The open end of a drone's arm, a carbon tube 50 mm outside and 47 mm inside, must be closed against rain and dust and carry a position lamp. Measured from the tube's end, a motor clamp starts 17 mm inboard, and its lug hangs 43 mm below the axis, or stands as far above it where the motor is inverted. The lamp is a cylinder 18 mm across and 10 mm long on the tube's axis; it starts level with the tube's end, and its lead comes from inside the tube. Crews also want a point on the lug's side of the arm for a light tie-down cord. The closure must come off for service of the leads. There are six arms to an aircraft, so 300 a year.

Cap, lamp seat and cord eye can be one piece if it is sintered, and 300 a year do not justify a mould. PA12 is tough enough for knocks at the arm's tip.

The skirt covers 15 mm of the tube and stops 2 mm short of the motor clamp. It is 56 mm outside and 50.2 mm inside, a sliding fit that a peelable sealant closes, so the cap can be removed.

A 4 mm end wall carries a boss with an 18.1 mm bore. The bore runs right through, so the lamp's lead comes straight out of the tube; 1 mm of the lamp stands proud of the boss. The same peelable sealant holds the lamp in the bore and closes the 0.05 mm gap round it.

Below, a 16 mm wide lug has a 4 mm eye, 34 mm under the axis. It ends 40 mm down, above the bottom of the clamp's lug.

The model, in build123d:

```python
"""End cap. The origin is on the tube's axis, 62 mm inboard of the tube's end; X points out of the tube, and the clamp's lug is toward -Z."""

from build123d import *

TUBE_D = 50
TUBE_PAST = 62
LUG_Z = -43
PINCH_Z = -35
CAP_X, CAP_D, CAP_BOSS_D, CAP_BOSS_END, LAMP_D = (47, 66), 56, 32, 71, 18
PRINT_GAP = 0.2


def polygon(points, plane=Plane.XY, radius=0):
    """A face through these corners, all rounded by radius."""
    with BuildSketch(plane) as face:
        with BuildLine():
            Polyline(*points, close=True)
        make_face()
        if radius:
            fillet(face.vertices(), radius)
    return face.sketch


def about_x(profile):
    """The half section of a turned piece from (x, diameter) pairs."""
    return polygon([(x, d / 2) for x, d in profile])


def facing(at, way):
    """A place whose Z points that way."""
    return Plane(at, z_dir=way).location


start, end = CAP_X
with BuildPart() as cap:
    revolve(about_x([(start, CAP_D), (end - 3, CAP_D), (end, CAP_D - 8), (end, CAP_BOSS_D + 3), (CAP_BOSS_END, CAP_BOSS_D), (CAP_BOSS_END, LAMP_D + 0.1),
                     (TUBE_PAST, LAMP_D + 0.1), (TUBE_PAST, TUBE_D + PRINT_GAP), (start + 1, TUBE_D + PRINT_GAP), (start, TUBE_D + 2)]), Axis.X)
    extrude(polygon([(start + 3, -CAP_D / 2 + 2), (start + 3, LUG_Z + 3), (end - 8, LUG_Z + 3), (end - 3, -CAP_D / 2 + 2)], Plane.XZ, 1.5), amount=8, both=True)
    with Locations(facing((start + 8, 0, PINCH_Z + 1), (0, 1, 0))):
        Hole(4 / 2)  # eye for a tie-down

result = cap.part
```
